If a bench-side steam steriliser ever reaches 2.5 bar gauge, its safety valve opens. This line takes the steam, at about 139 °C, down to an outlet at the back of the cabinet. The valve's outlet points straight down, and its axis is the datum. The outlet union's axis is horizontal and crosses it. The valve's tube stop lies 545 mm above the crossing; the union's stop lies 107.5 mm behind it, and the union opens toward the valve. Both are compression fittings for 10 mm tube, with sockets 12 mm deep. The vessel's insulation comes within 33 mm of the valve's axis, on the side away from the union. Normally the line is empty. It must leak nowhere inside the cabinet, where there is wiring. We need 600 a year.

Two fittings at right angles need only one bend, so the line is a single piece of tube with no joint between its ends. I chose copper, 10 mm outside with a 1 mm wall: it bends cold, and the olives of compression fittings grip it well. At 2.5 bar the wall bears only 0.25 × 4 / 1 = 1 MPa.

The bend has a centreline radius of 25 mm, two and a half diameters, so that the tube does not kink. It leaves 107.5 - 25 - 12 = 70 mm of straight tube in front of the union, enough to slide the nut and olive back during assembly. The long leg drops straight from the valve, so condensate runs down and away from it. Its side stays 33 - 5 = 28 mm from the insulation. Both ends are cut to reach the stops in their sockets.

The part in CadQuery (millimetres):

```python
"""Safety pipe."""

from math import radians, sin
import cadquery as cq

AXIS_Y = -55
BORE_R = 150
WALL = 2
SOCKET_Z = 705
SOCKET_L = 30
SOCKETS = [(150, 342), (60, SOCKET_Z), (90, SOCKET_Z), (120, SOCKET_Z)]  # angle, z: probe under the grid, safety valve, purge valve, gauge tee
PIPE_D, PIPE_WALL, PIPE_BEND, PIPE_IN, VALVE_REACH = 10, 1, 25, 20, 23
DRAIN_Z = 140
TEE_Y = 250
DROP_R = BORE_R + WALL + SOCKET_L + VALVE_REACH
SAFETY_Y = AXIS_Y + DROP_R * sin(radians(SOCKETS[1][0]))

drop = SOCKET_Z - PIPE_IN - DRAIN_Z
run = TEE_Y - PIPE_IN - SAFETY_Y

path = (
    cq.Workplane("YZ")
    .moveTo(0, drop)
    .lineTo(0, PIPE_BEND)
    .tangentArcPoint((PIPE_BEND, 0), relative=False)
    .lineTo(run, 0)
)

result = (
    cq.Workplane("XY", origin=(0, 0, drop))
    .circle(PIPE_D / 2)
    .circle(PIPE_D / 2 - PIPE_WALL)
    .sweep(path)
)
```
